This plate is the frame of a syringe pump, set in the front cover of a liquid handler.

Y sideways, Z up, from the selector valve's axis; depths run back from the valve's seat (mm).
- Cover: window Y ±44, Z -221 to 40; inner face at depth 1; screw bosses end at depth 9, at Y ±35, Z 52 and -232.
- Valve, in front: M4 at Y ±22.5. Behind it sit a 16 mm thrust bearing, half sunk in the valve, and disc springs; they need 6 of depth and push with 140 N.
- Valve motor, behind: 8 mm shaft, M3 at Z ±25. The shaft's shoulder is 17 from its mounting face and must end 2 ahead of the seat.
- Also behind: guide rail (M4 at Y 32, Z -85, -125, -165), motor angle (M4 at Y ±27, Z -214), home sensor (M3 at Z -75.5, -95.5), earth screw.
- A finger, 7 wide and 8 high, passes through. Its top travels from Z -108.5 to -170 and is stopped there with up to 174 N.
- Ethanol wiping; 300 a year.

The valve motor's shaft fixes the thickness: its shoulder, 17 mm from the motor, must end 2 mm ahead of the seat, so the plate is 15 mm there. That also keeps the rear threads blind. The deepest drilling is 11 mm, so the wiped front face has no needless holes.

The front is stepped to suit the cover. A 64 mm wide pad stands 1 mm into the window. Round it the plate is 14 mm thick and bears on the cover's inner face. At top and bottom it thins to 6 mm, where the screw bosses reach back.

A 16.2 mm pocket, 6 mm deep, holds the springs and half the thrust bearing. The other half sits in the valve, so the bearing also centres the valve.

The slot is 12 x 69.5 mm. Less the 8 mm finger, that gives 61.5 mm of travel, and its ends are the stops.

Valve, rail and motor must stay in line, so all are located on one piece of milled 6061-T6, powder coated. The back, the face under the valve, the pocket and the threads are masked: a coat of 0.08 mm a side would cut the bearing's play in the pocket from 0.2 to 0.04 mm, and the earth screw needs bare metal.

CAD program (CadQuery, mm):

```python
"""Pump plate."""

import cadquery as cq

PITCH = {3: 0.5, 4: 0.7}
CORE = {3: 2.5, 4: 3.3}
CLEAR = {3.5: 3.9}
PUMP_STROKE = 60
PUMP_RANGE = (-PUMP_STROKE - 1, 0.5)  # with overtravel
PAD, PLATE_BACK, PLATE_W, PLATE_Z = (64, -199, 20), -15, 94, (-240, 60)
ROTOR_BORE = 16.2
SPRING_H = 3.5
THRUST_H = 5
FINGER_TOP = -109
FINGER_W = 7
FINGER_H = 8
PUMP_RAIL_Y, SHELF = 32, -192
FLANGE_T = 6
MIDDLE_Z = sum(PLATE_Z) / 2

# Thread, length, grip and (y, z) places on the back of the plate
SCREWS = {
    "Bond screw": (4, 8, 0.8, [(-32, -50)]),
    "Pump rail screw": (4, 10, 4, [(PUMP_RAIL_Y, -125 + dz) for dz in (-40, 0, 40)]),
    "Angle screw": (4, 12, 5, [(-27, SHELF - 22), (27, SHELF - 22)]),
    "Valve motor screw": (3, 8, 2, [(0, -25), (0, 25)]),
    "Pump sensor screw": (3, 16, 8, [(0, FINGER_TOP + 1.5 + 22 + dz) for dz in (-10, 10)]),
}

back = cq.Workplane("YZ", origin=(PLATE_BACK, 0, 0))
middle = cq.Workplane("YZ", origin=(PLATE_BACK, 0, MIDDLE_Z))

flange = middle.rect(PLATE_W, PLATE_Z[1] - PLATE_Z[0]).extrude(FLANGE_T)
body = middle.rect(PLATE_W, PLATE_Z[1] - PLATE_Z[0] - 2 * 17).extrude(-1 - PLATE_BACK)
pad = (
    cq.Workplane("YZ", origin=(0, 0, sum(PAD[1:]) / 2))
    .rect(PAD[0], PAD[2] - PAD[1])
    .extrude(-1)
    .edges("|X")
    .fillet(5)
)
# the slot's ends stop the slide
slot = (
    cq.Workplane("YZ", origin=(0, 0, FINGER_TOP + (sum(PUMP_RANGE) - FINGER_H) / 2))
    .rect(FINGER_W + 5, FINGER_H + PUMP_RANGE[1] - PUMP_RANGE[0])
    .extrude(PLATE_BACK)
    .edges("|X")
    .fillet(2.5)
)
part = flange.union(body).union(pad).cut(slot)

part = part.copyWorkplane(back).circle(9 / 2).cutBlind(-PLATE_BACK)
# for the springs and half of the thrust bearing, which centres the valve
part = (
    part.copyWorkplane(cq.Workplane("YZ"))
    .circle(ROTOR_BORE / 2)
    .cutBlind(-THRUST_H / 2 - SPRING_H)
)

# Blind threads, each with its core hole running on below
for d, length, grip, places in SCREWS.values():
    depth = length - grip + 1.5
    part = part.copyWorkplane(back).pushPoints(places).circle(d / 2).cutBlind(depth)
    part = (
        part.copyWorkplane(back)
        .pushPoints(places)
        .circle(CORE[d] / 2)
        .cutBlind(depth + 3 * PITCH[d])
    )

# Valve screws, threaded through
part = (
    part.copyWorkplane(back)
    .pushPoints([(-22.5, 0), (22.5, 0)])
    .circle(4 / 2)
    .cutBlind(-PLATE_BACK)
)

# Pump screws
part = (
    part.copyWorkplane(middle)
    .rarray(70, 284, 2, 2)
    .circle(CLEAR[3.5] / 2)
    .cutBlind(FLANGE_T)
)

result = part
```
